- Fixed housing of a three-stage gear in a turning drum with oil; part of the beam that carries the drum.
- Datum: the face on the motor flange, distances away from the motor; angles from the top toward the front.
- Flange: 100 mm pilot, 13 long; five M10 and two 8 mm dowels on a 192 circle.
- Countershaft, 91.3 off the axis at 61 degrees: bearings 62 x 16 at 6 to 22 and 90 x 23 at 115 to 138.
- Output shaft, 111 off at 126 degrees: bearings 37 x 20 at 0.2 to 20.2 and 90 x 23 at 145 to 168.
- Keyed 55 mm stub shaft on the axis, from 113 to 214.
- Wheels 156 and 146 across run between 31 and 108, to be seen from the front.
- Drum bore radius 192; beyond 184, a toothed ring of radius 135 turns.
- Loads: 2 kN m bending, 10.3 kN at the output pinion.
- 600 yearly.

Both wheels are larger than any bearing bore, so they must come in sideways. That makes the housing a cage: two walls 94 mm apart, joined by a half-round back 13 thick and open to the front, which also gives the view. Bending across an open side asks for ductile iron. Sand casting round a core gives the shape, and the four bearing seats are bored in one set-up to keep the shafts parallel.

The inner wall is 22 thick and takes the two small bearings. The outer wall is 31 thick around the two 90 mm bearings and thins to 14 away from them. The output bearing sits further out in its own boss, close to its overhung pinion.

The stub shaft's hub is 88 across. Three ribs and a web to the output boss spread its bending into the wall. The ribs stop at radius 116, inside the toothed ring.

The part in CadQuery (millimetres):

```python
"""Gear housing.

z = 0 is the face on the motor flange and z runs toward the motor, so the brief's distances are negative here; x points up and y to the front.
A name that ends in _X is a station along the same axis, counted from the middle of the drum, where this face lies at -84.
"""

from math import acos, atan2, cos, degrees, radians, sin, tan
import cadquery as cq

EDGE = 1
PIN_PRESS = 0.025
CUP_PRESS = 0.02
DRAFT = tan(radians(1))
CAST_FILLET = 3
CAST_ROUND = 4
PINION_BEARING = (40, 90, 23)  # 6308-2RS
WHEEL_BEARING = (30, 62, 16)  # 6206-2RS
OUTPUT_BEARING = (50, 90, 23)  # 22210; it lies in the oil, or in a drained unit is packed with grease, as is the bore behind it
NEEDLE_BEARING = (30, 37, 20)  # HK3020-2RS
BORE_CLIP = {80: (2.5, 83.5, 2.65, 8.5, 7, 3, 10), 90: (3, 93.5, 3.15, 8.6, 7.6, 3.5, 11)}
SNAP_RING = {37: (1.5, 38.2, 1.6, 2.3, 8), 130: (2.5, 132.3, 2.7, 4, 16)}  # type SB by bore: thickness, groove diameter, groove width, back, gap
KEY = {35: (10, 8, 40, 5, 3.3), 40: (12, 8, 63, 5, 3.3), 55: (16, 10, 63, 6, 4.3)}
KEY_CORNER = 0.3  # radius at the floor of seat and keyway
HELIX = 13
MODULE_1, INPUT_TEETH, FIRST_WHEEL_TEETH = 2, 14, 75
MODULE_2, COUNTER_TEETH, SECOND_WHEEL_TEETH = 2.5, 31, 55
MODULE_3 = 3
OUTPUT_TEETH = 18
RIM_TEETH = 92
COUNTER_R = MODULE_1 * (INPUT_TEETH + FIRST_WHEEL_TEETH) / 2 / cos(radians(HELIX))
SECOND_CENTRES = MODULE_2 * (COUNTER_TEETH + SECOND_WHEEL_TEETH) / 2 / cos(radians(HELIX))
OUTPUT_R = MODULE_3 * (RIM_TEETH - OUTPUT_TEETH) / 2
COUNTER_ANGLE = 61
OUTPUT_ANGLE = COUNTER_ANGLE + degrees(acos((COUNTER_R**2 + OUTPUT_R**2 - SECOND_CENTRES**2) / (2 * COUNTER_R * OUTPUT_R)))
PINION_BEARING_X, SHIM = -222, (70, 90, 0.5)  # the shim goes in last, under the circlip, and is picked to leave the countershaft 0.1 of end play
GEAR_FACE_X, CAGE_X, OUTER_WALL_X, OUTPUT_BOSS_X, GEAR_HUB_X = -84, (-200, -106), -231, -260, -298
CAGE_D, CAGE_WALL, CAGE_BACK, CAGE_EDGE = 236, 14, 13, 9  # the back ends a little in front of the axis
COUNTER_BOSS_D, OUTPUT_WALL_D, OUTPUT_BOSS_D, WHEEL_BOSS_D, NEEDLE_BOSS_D, GEAR_HUB_D = 116, 130, 120, 90, 58, 88
THICK_AT, THICK_R, THIN_R = (85, 95), 120, 160  # the outer wall thins away from its two bearings
GEAR_RIB_ANGLES, GEAR_RIB_T, GEAR_RIB_R, GEAR_RIB_X, GEAR_WEB_W, GEAR_WEB_X = (215, 270, 325), 13, (36, 116), -288, 36, -252
OUTPUT_BEARING_X, OUTPUT_SHOULDER_D, WHEEL_SHOULDER_D = -252, 80, 54
NEEDLE_PAD_D, NEEDLE_PAD_X, NEEDLE_PLAY = 49, -110, 0.2  # the needle cup lies between a snap ring in this pad and the motor flange
NEEDLE_X = GEAR_FACE_X - NEEDLE_PLAY - NEEDLE_BEARING[2]
GEAR_PILOT_D = 100
GEAR_SCREWS = 5
GEAR_CIRCLE = 192
GEAR_FROM = 21
GEAR_DOWEL, GEAR_DOWEL_ANGLES = (8, 24), (201, 345)
GEAR_DRAINS, GEAR_DRAIN_D = 3, 8.5  # oil holes in the outer wall, in line with the rear screws
STUB_SEAT_D = 55
STUB_KEY_ANGLE = 270


def polar(r, angle):
    return r * cos(radians(angle)), r * sin(radians(angle))


COUNTER_AT, OUTPUT_AT = polar(COUNTER_R, COUNTER_ANGLE), polar(OUTPUT_R, OUTPUT_ANGLE)


def evenly(count, first=0):
    return [first + 360 * k / count for k in range(count)]


def turned(body, angle):
    return body.rotate((0, 0, 0), (0, 0, 1), angle)


def outline(*corners, plane="XZ", zero=0):
    """A closed outline through (r, z) corners, with z counted from zero. A third number rounds the corner."""
    sketch = cq.Sketch().polygon([(c[0], c[1] - zero) for c in corners + corners[:1]])
    for r, z, size in (c for c in corners if len(c) == 3):
        sketch = sketch.reset().vertices(cq.selectors.NearestToPointSelector((r, z - zero, 0))).fillet(size)
    return cq.Workplane(plane).placeSketch(sketch.reset())


def groove(d, floor_d, z0, z1):
    """The corners of a square groove, for an outline that runs from z0 to z1."""
    return (d / 2, z0), (floor_d / 2, z0), (floor_d / 2, z1), (d / 2, z1)


def bore_clip_groove(d, z, kind=BORE_CLIP):
    """The groove of a DIN 472 circlip, or of a snap ring, that ends at z."""
    _, floor_d, width, *_ = kind[round(d)]
    return groove(d, floor_d, z - width, z)


def mouth(r, z):
    """The first corners of a bore that is cut from a face at z in rising z, with its lead-in."""
    return (0, z - EDGE), (r + EDGE, z - EDGE), (r + EDGE, z), (r, z + EDGE)


def string_round(*circles, z=0):
    """The outline that a string takes round (centre, radius) circles, listed anticlockwise."""
    touches = []
    for (a, ra), (b, rb) in zip(circles, circles[1:] + circles[:1]):
        run = cq.Vector(*b) - cq.Vector(*a)
        out = cq.Vector(*polar(1, degrees(atan2(run.y, run.x) - acos((ra - rb) / run.Length))))
        touches.append((cq.Vector(*a) + out * ra, cq.Vector(*b) + out * rb))
    string = cq.Workplane("XY", origin=(0, 0, z)).moveTo(touches[0][0].x, touches[0][0].y)
    for (_, end), (following, _) in zip(touches, touches[1:] + touches[:1]):
        string = string.lineTo(end.x, end.y).tangentArcPoint((following.x, following.y), relative=False)
    return string.close().val()


def cone(centre, z, r0, r1, height, seam):
    """A cone that rises from z, with its seam turned away from the edges to be filleted."""
    return cq.Solid.makeCone(r0, r1, height).moved(cq.Location((*centre, z), (0, 0, 1), seam))


def inside_corners(body):
    """The edges of a casting that want a fillet."""
    solid, corners = body.solids().val(), []
    for edge in solid.Edges():
        faces = edge.ancestors(solid, "Face").Faces()
        if len(faces) == 2:
            middle = edge.positionAt(0.5)
            a, b = (face.normalAt(middle).normalized() for face in faces)
            if degrees(a.getAngle(b)) > 20 and solid.isInside(middle + (a - b) * 0.2):
                corners.append(edge)
    return body.newObject(corners)


def keyway(d, z0, z1):
    return (
        cq.Workplane("XY", origin=(0, 0, z0))
        .box(d / 2 + KEY[d][4], KEY[d][0], z1 - z0, centered=(False, True, False))
        .edges("|Z and >X")
        .fillet(KEY_CORNER)
    )


GEAR_THREADS = [polar(GEAR_CIRCLE / 2, angle) for angle in evenly(GEAR_SCREWS, GEAR_FROM)]
GEAR_DOWELS = [polar(GEAR_CIRCLE / 2, angle) for angle in GEAR_DOWEL_ANGLES]


def outer_wall(stock):
    """The gear housing beyond its cage: the wall of the two large bearings, with the stub shaft's hub and its ribs."""
    face, thick, thin, boss, web, crest, hub = (x - GEAR_FACE_X for x in (CAGE_X[0], OUTER_WALL_X, CAGE_X[0] - CAGE_WALL, OUTPUT_BOSS_X, GEAR_WEB_X, GEAR_RIB_X, GEAR_HUB_X))
    circles, root = (((0, 0), CAGE_D / 2), (COUNTER_AT, COUNTER_BOSS_D / 2), (OUTPUT_AT, OUTPUT_WALL_D / 2)), face - 4
    swell = outline((0, thick), (THICK_R, thick, 20), (THIN_R, thin, 20), (CAGE_D, thin), (CAGE_D, face + 1), (0, face + 1)).revolve()
    swell = turned(swell, THICK_AT[1]).translate((*polar(*THICK_AT), 0))

    narrowing = 2 * (face - hub) * DRAFT
    rib = (
        cq.Workplane("XY", origin=(0, 0, face - 1))
        .rect(CAGE_D, GEAR_RIB_T)
        .workplane(offset=hub - face)
        .rect(CAGE_D - narrowing, GEAR_RIB_T - narrowing)
        .loft(ruled=True)
        .intersect(outline((0, face), (0, crest), (GEAR_RIB_R[0], crest), (GEAR_RIB_R[1], root), (GEAR_RIB_R[1], face)).extrude(GEAR_RIB_T, both=True))
        .edges()
        .filter(lambda edge: 0.3 < abs(edge.tangentAt(0).z) < 0.9)
        .fillet(CAST_ROUND)
    )

    # from the hub to the output boss
    widening = 2 * (root - web) * tan(radians(2))
    bridge = (
        cq.Workplane("XY", origin=(OUTPUT_R / 2, 0, web))
        .rect(OUTPUT_R, GEAR_WEB_W)
        .workplane(offset=root - web)
        .rect(OUTPUT_R + widening, GEAR_WEB_W + widening)
        .loft(ruled=True)
        .edges("|X and <Z")
        .fillet(CAST_ROUND)
    )

    sections = [string_round(*[(centre, r - rise * DRAFT) for centre, r in circles], z=face - rise) for rise in (0, face - thick + 1)]
    wall = cq.Workplane(obj=cq.Solid.makeLoft(sections, True)).intersect(swell)
    for centre, d, top, seam in (((0, 0), GEAR_HUB_D, hub - stock, OUTPUT_ANGLE), (OUTPUT_AT, OUTPUT_BOSS_D, boss - stock, OUTPUT_ANGLE + 180)):
        wall = wall.union(cone(centre, top, d / 2, d / 2 + (root - top) * DRAFT, root - top, seam))
    wall = wall.union(turned(bridge, OUTPUT_ANGLE))
    for angle in GEAR_RIB_ANGLES:
        wall = wall.union(turned(rib, angle))
    return inside_corners(wall).fillet(CAST_FILLET)


def gear_casting(stock=0):
    """z = 0 is the face on the motor flange; stock is on this, the hub and the output boss. The mould parts where the cage meets the outer wall."""
    outer, inner = (x - GEAR_FACE_X for x in CAGE_X)
    big, small, wall = CAGE_D / 2, CAGE_D / 2 + outer * DRAFT, outer_wall(stock)
    pad_r, foot_r = NEEDLE_PAD_D / 2, NEEDLE_BOSS_D / 2 - EDGE
    pad = outline((0, NEEDLE_PAD_X), (pad_r - 0.5, NEEDLE_PAD_X), (pad_r, CAGE_X[1], CAST_FILLET), (foot_r, CAGE_X[1]), (0, NEEDLE_X), zero=GEAR_FACE_X).revolve()

    casting = outline((0, stock), (small - stock * DRAFT, stock), (big, outer), (0, outer)).revolve()
    for centre, d in ((COUNTER_AT, WHEEL_BOSS_D), (OUTPUT_AT, NEEDLE_BOSS_D)):
        casting = casting.union(cone(centre, outer, d / 2 - outer * DRAFT, d / 2 - stock * DRAFT, stock - outer, 270))
    casting = inside_corners(casting).fillet(2 * CAST_FILLET)
    inside = outline((0, inner), (small - CAGE_BACK, inner, CAST_FILLET), (big - CAGE_BACK, outer, 2 * CAST_FILLET), (0, outer)).revolve()
    front = outline((CAGE_EDGE, inner, CAST_FILLET), (CAGE_EDGE, outer, CAST_FILLET), (CAGE_D, outer), (CAGE_D, inner), plane="YZ").extrude(CAGE_D, both=True)
    return casting.cut(inside).cut(front).union(wall).union(pad.translate((*OUTPUT_AT, 0)))


zero, (outer, inner), casting = GEAR_FACE_X, CAGE_X, gear_casting()

big, small = PINION_BEARING[1] / 2, WHEEL_BEARING[1] / 2
counter_bore = outline(*mouth(big, OUTER_WALL_X), *bore_clip_groove(2 * big, PINION_BEARING_X - SHIM[2]), (big, outer + 1), (small + EDGE, outer + 1), (small + EDGE, inner), (small, inner + EDGE),
                       (small, inner + WHEEL_BEARING[2]), (WHEEL_SHOULDER_D / 2, inner + WHEEL_BEARING[2]), (WHEEL_SHOULDER_D / 2, zero), (0, zero), zero=zero).revolve()

big, small, shoulder = OUTPUT_BEARING[1] / 2, (NEEDLE_BEARING[1] - CUP_PRESS) / 2, OUTPUT_BEARING_X + OUTPUT_BEARING[2]
output_bore = outline(*mouth(big, OUTPUT_BOSS_X), *bore_clip_groove(2 * big, OUTPUT_BEARING_X), (big, shoulder),
                      (OUTPUT_SHOULDER_D / 2, shoulder), (OUTPUT_SHOULDER_D / 2, outer + 1), (small, outer + 1),
                      *bore_clip_groove(2 * small, NEEDLE_X, SNAP_RING), (small, zero - 0.5), (small + 0.5, zero), (0, zero), zero=zero).revolve()

stub_keyway, stub_r, pilot_r = turned(keyway(STUB_SEAT_D, GEAR_HUB_X - zero, outer - zero), STUB_KEY_ANGLE), STUB_SEAT_D / 2, GEAR_PILOT_D / 2
stub_bore = outline(*mouth(stub_r, GEAR_HUB_X), (stub_r, outer + 1), (pilot_r, outer + 1), (pilot_r, zero - EDGE), (pilot_r + EDGE, zero), (0, zero), zero=zero).revolve()

housing = (
    casting.cut(stub_bore)
    .cut(stub_keyway)
    .cut(counter_bore.translate((*COUNTER_AT, 0)))
    .cut(output_bore.translate((*OUTPUT_AT, 0)))
)
for d, places, depth in (
    (10, GEAR_THREADS, zero - inner + CAST_FILLET),
    (GEAR_DOWEL[0] - PIN_PRESS, GEAR_DOWELS, zero - inner + CAST_FILLET),
    (GEAR_DRAIN_D, GEAR_THREADS[-GEAR_DRAINS:], zero - GEAR_HUB_X),
):
    housing = housing.cut(cq.Workplane("XY").pushPoints(places).circle(d / 2).extrude(-depth))

result = housing
```
